A lithium cell on a small circuit board keeps a robot's position counts while the power is off. We need the cover that closes the hatch in the robot's cast base and carries that board on its inside, so that both come out together when the cell is changed. The hatch is a 44 x 88 mm window with 12 mm corner radii and four M6 threads on 58 x 111 mm, and a 1.5 mm rubber gasket lies round it. The board is 38 x 82 mm with 6 mm corner radii, has 3.2 mm holes on 27 x 71 mm and needs 8 mm of air behind it. Welding dust and splashes must stay out. One per robot makes 400 a year.

A flat plate does both jobs. It is laser cut from 2 mm mild steel, 76 x 129 mm, tumbled to take off the burrs and painted. No tool is needed for 400 a year.

The size leaves a rim of 16 mm at the sides and 20.5 mm at the ends to press on the gasket. The four 6.6 mm screw holes lie within that rim, outside the window.

Four 4.2 mm holes on 27 x 71 mm take press-in M3 standoffs, 10 mm long over all: 2 mm sits in the plate and 8 mm stands clear of it. They must be the blind kind, closed at the outer end, or dust would come in through their threads. The board then needs only four short screws and hangs on the cover. With the hatch centred, it passes the window with 3 mm to spare on every side and 1.8 mm at the rounded corners. The cover's own corners are rounded to 3 mm.

The model, in OpenSCAD:

```openscad
// Battery cover.

$fn = 96;

eps = 0.01;

clear_m6 = 6.6;  // ISO 273 medium hole

hatch_span = [58, 111];
hatch_t = 2;
hatch_size = [76, 129];
corner = 3;

board_points = [27, 71];
standoff_hole = 4.2;  // hole in the plate

module at_corners(size) {
    for (u = [-1, 1], v = [-1, 1])
        translate([u * size[0] / 2, v * size[1] / 2])
            children();
}

module hole(d) {
    translate([0, 0, -eps])
        cylinder(d = d, h = hatch_t + 2 * eps);
}

translate([hatch_size[0] / 2, 0, 0])
    difference() {
        linear_extrude(hatch_t)
            offset(r = corner)
                square([hatch_size[0] - 2 * corner, hatch_size[1] - 2 * corner], center = true);

        at_corners(hatch_span) hole(clear_m6);
        at_corners(board_points) hole(standoff_hole);
    }
```
